A soft mount holds each side of a small drone camera, and this part holds that mount in a metal guard. All sizes are from the camera's tilt axis. The soft mount's body is a rounded slot shape, 18 mm fore and aft by 12.4 mm high, centred 2 mm aft. The guard has a recess 2 mm deep that the part must not stand out of, with clear room of 11.5 mm radius about a point 2.5 mm aft. It has M2 threads 1.7 mm aft, 8.9 mm above and below. The camera weighs 8.3 g, and a crash may jolt it at 100 g. Two go in each craft, 3,000 a year, and every gram counts.

The load is small: 8.3 g at 100 g is about 8 N, shared by two sides. Low mass and a cheap flat cut decide the material, so I rout it from 2 mm phenolic sheet, which fills the recess flush.

The outline is a disc of 11.2 mm radius, 0.3 mm inside the room there is. A plain circle needs no corners and leaves the most material round the opening. The opening matches the soft mount's body with no gap, since the rubber takes up the tolerance. The wall is thinnest at the front, 1.7 mm, and 5 mm above and below, where the screws go. Their 2.2 mm holes keep 1.6 mm to the opening and 1.2 mm to the rim.

CAD program (build123d, mm):

```python
"""Camera cheek."""

from build123d import *

M2 = 2
M3 = 3
CLEAR = {M2: 2.2, M3: 3.2}
CHEEK_T, CHEEK_R, CHEEK_AT, CHEEK_SCREW = 2, 11.2, 2.5, (1.7, 8.9)  # aft of the pivot, and up
INSERT_L = 18
INSERT_W = 12.4
INSERT_AT = 2
SIDES = (1, -1)
CHEEK_SCREWS = [(CHEEK_SCREW[0], side * CHEEK_SCREW[1]) for side in SIDES]

with BuildPart() as cheek:
    with BuildSketch():
        with Locations((CHEEK_AT, 0)):
            Circle(CHEEK_R)
        with Locations((INSERT_AT, 0)):
            SlotOverall(INSERT_L, INSERT_W, mode=Mode.SUBTRACT)
    extrude(amount=CHEEK_T)
    with Locations(CHEEK_SCREWS):
        Hole(CLEAR[M2] / 2)

result = cheek.part
```
